Upper shell of a 400 g bed robot that may fall 0.5 m on to its crown. Datum: body axis, z=0 at the lower edge, front −y; mm.
- Lower edge flush with a cover of radius 80, which locks by a 15° turn and needs an index mark on the shell. Inside it, a tray flange of radius 77.15 reaches z=1.8; its notch, 2.3 wide and cut in to radius 75.2 at 205° from +x, takes a key that sets the shell's angle.
- Two wheel wells rise to 0.4 under the shell's inside, their inner walls at x=±36, y=11 to 49; lint must not pass over them. A motor clamp's tongue stands out of each wall to x=±35.5.
- Tray posts end at z=6, with screws from below at (±42,−50), (±60,24).
- A 4×86 UV tube along x at y=−11.5, z=13 shines up; its holder's rim is at z=16.
- Sensor board at z=18.1 to 18.9, edges x=±5.8 near y=−2, held by one screw, must not turn. Its emitter and receiver, x=±2.8, look up where the light leaves and need a screen between them.
- Cell pads, 12×7 at (±17,5), free top z=16.9, to be squeezed 1.2.
- Button cap Ø16 at (0,54), stroke 1; barbed legs 14.4 across, 4 wide, catch at z=11.3.
- Front window 88×6.2×1.4 at z=7.5, with Ø2 studs at x=±37.
- Rear openings for the grips of USB plugs: 16.6×8.4 at x=10, z=6.6; 12.8×6.9 at x=−10, z=8.9. The sockets' mouths lie at y=69.
- 50,000 a year.

The shell has to serve many neighbours and still look plain, so all fastening is inside: four bosses take screws from below. It is moulded in PC-ABS, 2.5 mm thick, for toughness in the fall.

Its section is three tangent arcs of 16, 60 and about 233 mm, with 2° of draft at the rim, and the crown stands 26 mm over the seam. The main pull is straight up. One side core forms the window's rebate and stud holes, another the USB openings.

The light leaves through an 82 × 8.5 mm slot. A collar runs down to 0.4 mm above the lamp holder's rim, and a bridge about 1.4 mm wide screens the sensors from each other. With the bridge alone, a child's finger of 5.6 mm would pass the slot's 8.5 mm and could break the glass tube, 7 to 11 mm below the skin. So twelve more bars cross the slot, as wide as the bridge but only 2.4 mm deep, at a pitch of 6.4 mm and 2 mm under the skin; just under their tops the slot's draft turns over, to free the core, which also forms the bars and the bridge. They leave gaps of 5 mm and cost over two fifths of the light: the gaps are 78% of the length, and about 72% of the light that fans out along the tube clears the bars' depth, so 56% is left. Two ribs with ramped tips stand just under 0.2 mm off the sensor board's edges and straighten it as the dome comes down.

Hollow ribs end at z = 15.7 and press the cell's pads by the 1.2 mm asked. The button sits in a cup whose slotted floor catches its legs and keys it. Against lint, a baffle laps each wheel well's inner wall, but over only 28 of its 38 mm, and the gap of 0.4 mm stays open round the rest of the well. Lint can pass there, so the baffles must run on round the wells.

The model, in CadQuery, which still lacks the baffles' run round the wells:

```python
"""Dome."""

import math
import cadquery as cq

RADIUS = 80
SEAM = 24  # above the floor
WALL = 2.5
RIM_DRAFT = 2
SEAM_CHAMFER = 0.3
DOME_ARCS = ((16, 62), (60, 75.5))  # radius, and the slope of the normal at its end; the crown closes on the axis
DRAFT = 0.6
RIB = 1.3
SLOT_L, SLOT_W, SLOT_Y = 82, 8.5, -11.5
BRIDGE_W = 1.4
BARS, BAR_PITCH, BAR_SINK, BAR_H = 12, 6.4, 2, 2.4  # beside the bridge and as wide; the gaps stop a 5.6 mm child's finger
WINDOW_L, WINDOW_H, WINDOW_Z = 88, 6.2, 7.5
WINDOW_T = 1.4
WINDOW_LEDGE = 0.9
WINDOW_BACK = -56  # where the window's side core ends
APERTURE_L = 66
STUD_X = 37
STUD_D = 2
BUTTON_Y, BUTTON_D = 54, 16
BUTTON_PLAY = 0.2
CUP_D, CUP_Z, CUP_T, GATE_ROOM = 19.6, 11.3, 1.4, 3.6  # the button's cup in the dome
LEG_X = 7.2
LEG_W = 4
LEG_PLAY = 0.15
FLANGE_T = 1.8
KEY_R, KEY_ANGLE, KEY_W = 75.5, 205, 2
SCREW_D = 2.2
PILOT_D = 1.8
PILOT_DEEP = 6.2
BOSS_D = 5
POSTS = [(s * x, y) for x, y in ((42, -50), (60, 24)) for s in (1, -1)]
POST_TOP = 6
MARK_ANGLE, MARK_W, MARK_DEEP = 172.5, 1.2, 0.5  # the dome's index mark
MOUNT_H = 6
TROUGH_RIM = MOUNT_H / 2
LAND_H = 2
TOP_LAMP_Z = 13
COLLAR_Z = TOP_LAMP_Z + TROUGH_RIM + 0.4
AXLE_Y = 30
TRACK = 90
WELL_W = 15
WELL_WALL = 1.5
BAFFLE_L, BAFFLE_H, BAFFLE_GAP = 28, 2.5, 0.8  # it passes the clamp's tongue, which stands proud of the well
MOTOR_X = TRACK / 2 - WELL_W / 2 - WELL_WALL - 0.1
CELL_D = 18.6
CELL_Y = 5
CELL_Z = 3.6
PAD_X = 17
PAD_L = 12
PAD_W = 7
PAD_T = 4
PAD_SQUEEZE = 1.2
MAIN_TOP = 7.2
PORT_X, PORT_Y, PORT_CORNER, TAB_W, TAB_OUT = 10, 69, 1, 11.2, 0.7
USB_A = dict(w=13.1, h=5.7, lift=-3.45, mouth=(16.6, 8.4))  # USB 2.0 type A, sunk in the board, with no lips at its mouth
USB_C = dict(w=8.94, h=3.16, lift=0.1, mouth=(12.8, 6.9))  # USB type C
TOP_Z = TOP_LAMP_Z + TROUGH_RIM + LAND_H + 0.1
TOP_T = 0.8
TOP_SIDE = [(4.9, -26.5), (4.9, -5), (5.8, -3.7), (5.8, 4)]
TOP_RIB_Y, TOP_RIB_L, TOP_RIB_PLAY, TOP_RIB_Z = -2, 2.8, 0.1, TOP_Z - 1  # two ribs of the dome keep it from turning on its screw
TOP_RAMP_W, TOP_RAMP_H = 1.5, 2.5  # their ramps bring it into line before the bridge comes down between its sensors
SIDES = (1, -1)


def polar(radius, angle):
    return cq.Vector(radius * math.cos(math.radians(angle)), radius * math.sin(math.radians(angle)))


def lens(inset=0):
    """The solid dome, smaller all round by inset."""
    point, start, arcs = cq.Vector(RADIUS, 0), RIM_DRAFT, []
    for radius, end in (*DOME_ARCS, (None, 90)):
        if radius is None:
            radius = point.x / polar(1, start).x
        centre = point - polar(radius, start)
        first = start if arcs else math.degrees(math.asin(-centre.y / (radius - inset)))
        arcs.append([centre + polar(radius - inset, a) for a in (first, (first + end) / 2, end)])
        point, start = centre + polar(radius, end), end
    arcs = [[(round(p.x, 9), p.y) for p in arc] for arc in arcs]
    profile = cq.Workplane("XZ").moveTo(*arcs[0][0])
    for _, middle, end in arcs:
        profile = profile.threePointArc(middle, end)
    return (
        profile.lineTo(0, 0)
        .close()
        .revolve(360, (0, 0, 0), (0, 1, 0))
        .rotate((0, 0, 0), (0, 0, 1), 100)
    )


def prism(length, width, z0, z1, corner=0, draft=DRAFT):
    """A rib, boss or pocket about the z axis: these sizes at z0, narrowing toward z1."""
    base = cq.Workplane(cq.Plane((0, 0, z0), (1, 0, 0), (0, 0, z1 - z0)))
    if corner == width / 2:
        profile = base.circle(corner) if length == width else base.slot2D(length, width)
    elif corner:
        profile = base.placeSketch(cq.Sketch().rect(length, width).vertices().fillet(corner))
    else:
        profile = base.rect(length, width)
    return profile.extrude(abs(z1 - z0), taper=draft)


def peg(diameter, z0, z1, draft=DRAFT):
    return prism(diameter, diameter, z0, z1, diameter / 2, draft)


def boss(root, tip):
    return peg(BOSS_D + 2 * abs(tip - root) * math.tan(math.radians(DRAFT)), root, tip)


def pilot(mouth, deep=PILOT_DEEP):
    """The cored hole of a screw, with its lead-in."""
    return peg(PILOT_D + 0.04, mouth, mouth + deep, 0.5).union(peg(SCREW_D + 0.2, mouth, mouth + 0.4, 40))


def copies(solid, points):
    """The solid repeated at each of the points."""
    return cq.Workplane("XY").pushPoints(points).eachpoint(lambda loc: solid.val().moved(loc))


def along_y(solid, x, z):
    """Lays a prism so that its z runs along +y."""
    return solid.rotate((0, 0, 0), (1, 0, 0), -90).translate((x, 0, z))


def window_recess():
    """What the front side core leaves in the dome: rebate, aperture and the holes of the studs."""
    high = WINDOW_H - 2 * WINDOW_LEDGE
    recess = (
        along_y(prism(WINDOW_L, WINDOW_H, -RADIUS - 1, WINDOW_BACK, WINDOW_H / 2, 0.5), 0, WINDOW_Z)
        .cut(lens(WINDOW_T))
        .union(along_y(prism(APERTURE_L, high, -RADIUS - 1, WINDOW_BACK - 8, high / 2, 0.5), 0, WINDOW_Z))
    )
    for s in SIDES:
        recess = recess.union(along_y(peg(STUD_D + 0.25, -RADIUS, WINDOW_BACK - 4, 0), s * STUD_X, WINDOW_Z))
    return recess


def port_mouth(usb, x):
    """The opening that takes the grip of a USB plug."""
    wide, high = usb["mouth"]
    mouth = prism(wide + 0.2, high + 0.2, RADIUS + 1, PORT_Y + 0.1, PORT_CORNER)
    return along_y(mouth, x, MAIN_TOP + usb["lift"] + usb["h"] / 2)


def dome_slot():
    """Its draft turns over just under the bars' tops, where the mould's halves meet."""
    lower = prism(SLOT_L + 0.3, SLOT_W + 0.3, COLLAR_Z, SEAM + 4, SLOT_W / 2 + 0.15)
    upper = prism(SLOT_L + 0.1, SLOT_W + 0.1, SEAM + 4, COLLAR_Z, SLOT_W / 2 + 0.05)
    return (
        lower.translate((0, SLOT_Y, 0))
        .intersect(lens(BAR_SINK + 0.1))
        .union(upper.translate((0, SLOT_Y, 0)))
    )


def slot_bars():
    """The bars follow the skin; the bridge in their middle reaches further down."""
    bar = prism(BRIDGE_W + 0.1, SLOT_W + 1, SEAM + 2, COLLAR_Z)
    places = [(s * k * BAR_PITCH, SLOT_Y) for s in SIDES for k in range(1, BARS // 2 + 1)]
    return (
        cq.Workplane("XY")
        .union(copies(bar, places))
        .cut(lens(BAR_SINK + BAR_H))
        .union(bar.translate((0, SLOT_Y, 0)))
        .intersect(lens(BAR_SINK))
    )


def button_cup():
    return peg(BUTTON_D + 2 * BUTTON_PLAY + 0.3, SEAM + 2, CUP_Z + CUP_T)


def top_board_rib(root):
    """Hangs from the dome beside the top board's +x edge, with a ramp at its tip."""
    edge, tip = TOP_SIDE[-1][0] + TOP_RIB_PLAY, TOP_RIB_Z - TOP_RAMP_H
    ramp = (
        cq.Workplane("XZ")
        .polyline([(edge, TOP_RIB_Z), (edge, tip), (edge + TOP_RAMP_W, tip)])
        .close()
        .extrude(RIB, both=True)
    )
    return prism(TOP_RIB_L, RIB + 0.1, root, tip).translate((edge + TOP_RIB_L / 2, 0, 0)).cut(ramp)


high = SEAM + 2

# Inside: bosses, collars and ribs, cut off in the wall
baffle = prism(RIB + 0.2, BAFFLE_L, high, CUP_Z)  # laps over the wheel well's top, against lint
baffle_x = MOTOR_X - RIB / 2 - BAFFLE_GAP
top_rib = top_board_rib(high).translate((0, TOP_RIB_Y, 0))
dome = (
    cq.Workplane("XY")
    .union(copies(baffle, [(s * baffle_x, AXLE_Y) for s in SIDES]))
    .cut(lens(WALL + BAFFLE_H))
    .union(copies(boss(high, POST_TOP), POSTS))
    .union(prism(SLOT_L + 5, SLOT_W + 3.2, high, COLLAR_Z, SLOT_W / 2 + 1.6).translate((0, SLOT_Y, 0)))
    .union(top_rib)
    .union(top_rib.rotate((0, TOP_RIB_Y, 0), (0, TOP_RIB_Y, 1), 180))
    .union(peg(CUP_D, high, CUP_Z).translate((0, BUTTON_Y, 0)))
)
pad = CELL_Z + CELL_D / 2 + PAD_T - PAD_SQUEEZE
pad_places = [(s * PAD_X, CELL_Y) for s in SIDES]  # press the cell's pads
dome = (
    dome.union(copies(prism(PAD_L - 0.6, PAD_W - 0.6, high, pad, 1.5), pad_places))
    .cut(copies(prism(PAD_L - 0.8 - 2 * RIB, PAD_W - 0.8 - 2 * RIB, pad, high, 0.5), pad_places))
    .union(
        prism(2 * PORT_X + 21, RIB + 0.1, high * 0.6, FLANGE_T + 0.3, draft=0.5)  # wall round the sockets
        .translate((0, PORT_Y - RIB / 2, 0))
    )
)
for usb, x in ((USB_A, PORT_X), (USB_C, -PORT_X)):
    socket = prism(usb["w"] + 0.9, 5, FLANGE_T, MAIN_TOP + usb["lift"] + usb["h"] + 0.4)
    dome = dome.cut(socket.translate((x, PORT_Y, 0)))
dome = (
    dome.cut(prism(TAB_W + 2 * TAB_OUT, 5, FLANGE_T, MAIN_TOP + 0.3).translate((-PORT_X, PORT_Y, 0)))
    .union(
        prism(4, KEY_W + 0.2, high / 2, 0.2)  # clocks the dome on the chassis
        .translate((KEY_R + 2, 0, 0))
        .rotate((0, 0, 0), (0, 0, 1), KEY_ANGLE)
    )
    .intersect(lens(WALL / 2))
)

# Shell
shell = lens().edges("%CIRCLE").edges("<Z").chamfer(SEAM_CHAMFER).cut(lens(WALL))
index_mark = (
    prism(2 * MARK_DEEP + 0.1, MARK_W, 5, 0)
    .translate((RADIUS, 0, 0))
    .rotate((0, 0, 0), (0, 0, 1), MARK_ANGLE)
)
dome = dome.union(shell).cut(index_mark)

# Lamp slot; its bridge stands between the top sensor's emitter and receiver
dome = (
    dome.cut(dome_slot())
    .union(slot_bars())
    .cut(
        cq.Workplane("XY", origin=(0, SLOT_Y, 0))
        .box(2 * TOP_SIDE[0][0] + 1, SLOT_W + 5, TOP_Z + TOP_T + 0.4, centered=(True, True, False))
    )
)

# The button's cup; its legs snap through the slot in the floor, which also keys it
leg_slot = prism(2 * (LEG_X + LEG_PLAY), LEG_W + 2 * BUTTON_PLAY, CUP_Z, CUP_Z + CUP_T, draft=0)
gate_room = peg(GATE_ROOM, CUP_Z, CUP_Z + CUP_T, 0)  # room for the gate's stub under the button's skirt
dome = (
    dome.cut(button_cup().translate((0, BUTTON_Y, 0)))
    .cut(leg_slot.translate((0, BUTTON_Y, 0)))
    .cut(gate_room.translate((0, BUTTON_Y + (GATE_ROOM - BUTTON_D) / 2, 0)))
)

dome = (
    dome.cut(window_recess())
    .cut(port_mouth(USB_A, PORT_X))
    .cut(port_mouth(USB_C, -PORT_X))
    .cut(copies(pilot(POST_TOP, PILOT_DEEP + 1), POSTS))
)

result = dome
```
